- Side member of a forearm frame, one on each side of the arm. 600 a year.
- Datum: the elbow hinge's axis, x along the rail.
- At x = 10 mm it stands in a hub's socket, 16.1 mm in diameter, and is welded there.
- At its far end a clamp collar with the same bore is welded over the last 8 mm. The collar starts at x = 166 mm.
- A 12 mm tube that holds the hand grip slides inside, right down to the hub.
- Two steel tabs, 22 mm wide, are welded to its side at x = 42.4 and 154.5 mm and carry the forearm tray.
- The hub bends it with up to 16 N m.
- Patients touch it; it is wiped with disinfectant daily.

The sockets ask for a 16 mm outside diameter, and the sliding tube for a clear bore over the whole length, so this is plain tube sawn square at both ends. It runs from the hub's socket to the bottom of the collar's: 166 + 8 - 10 = 164 mm.

The wall is the real choice. At 2 mm the bore would be 12 mm, and the inner tube wouldn't slide. At 1.5 mm it is 13, half a millimetre clear all round, with room for a little weld distortion.

The section modulus is then 227 mm³, so 16 N m at the hub gives 70 N/mm², well within stainless 304. That steel welds to hub, collar and tabs, and is polished bare, so no paint can wear off under the patient's hand.

The model, in CadQuery:

```python
"""Rail, drawn along z from its end in the hub's socket: z = 0 here is x = 10 from the elbow hinge's axis."""

import cadquery as cq

HUB_SOCKET = 10
RAIL_D = 16
RAIL_WALL = 1.5
CLAMP_X = 166
CLAMP_SOCKET = 8
RAIL_L = CLAMP_X + CLAMP_SOCKET - HUB_SOCKET

rail = (
    cq.Workplane("XY")
    .circle(RAIL_D / 2)
    .circle(RAIL_D / 2 - RAIL_WALL)
    .extrude(RAIL_L)
)

result = rail
```
